Two thin plates form the body of a spraying drone. Posts between them keep their distance away from the arm fittings, and four of the posts also hold down a battery tray.

Requirements, measured along the post from the lower plate's upper face:

- The upper plate's underside is at 40 mm.
- Both plates are 1.5 mm aluminium, with 3.4 mm holes for M3 screws on the post's axis.
- The lower screw reaches 6.5 mm into the post's space. The upper one reaches 6.5 mm, or 7.5 mm under the tray.
- One design serves all places, either way up.
- Each screw may clamp with 1 kN.
- Low weight; wiring passes close by.
- Outdoors, with some chemical mist.
- 2,400 a year.

At 2,400 a year a plain post should come off the lathe in one short cycle, so this is a 6 mm bar of 6061-T6, turned to 40 mm. The finished post is anodised, because crop chemicals can pit bare aluminium.

Each end is tapped M3 to a depth of 9.5 mm. That takes the longest screw, at 7.5 mm, with 2 mm to spare, so one post fits every place and has no wrong way up. The tapping drill goes 11 mm deep, and the middle stays solid.

The thread leaves a 1.5 mm wall. Under 1 kN the tapped section, π/4 × (6² − 3²) = 21 mm², carries 47 MPa, far below the alloy's yield of about 240 MPa. A thicker post would only add weight and crowd the wires.

A 0.3 mm chamfer at both ends takes off the burr, so that the end faces sit flat on the plates.

The part in OpenSCAD (millimetres):

```openscad
// Frame spacer.

$fn = 96;

M3 = 3;
M3_PITCH = 0.5;
TAP_DEPTH = 7.5;
PLATE_GAP = 40;
SPACER_D = 6;
CHAMFER = 0.3;
eps = 0.01;

// A blind hole with its drill's point, down from the origin.
module drilled(d, depth) {
    rotate_extrude()
        polygon([
            [0, eps],
            [0, -depth - d / 2 * tan(20)],
            [d / 2, -depth],
            [d / 2, eps]
        ]);
}

module tapped(d = M3, pitch = M3_PITCH, depth = TAP_DEPTH) {
    translate([0, 0, -depth])
        cylinder(d = d, h = depth + eps);
    drilled(d - pitch, depth + 3 * pitch);
}

module spacer() {
    difference() {
        hull() {
            cylinder(d = SPACER_D - 2 * CHAMFER, h = PLATE_GAP);
            translate([0, 0, CHAMFER])
                cylinder(d = SPACER_D, h = PLATE_GAP - 2 * CHAMFER);
        }
        translate([0, 0, PLATE_GAP])
            tapped(depth = TAP_DEPTH + 2);
        rotate([180, 0, 0])
            tapped(depth = TAP_DEPTH + 2);
    }
}

spacer();
```
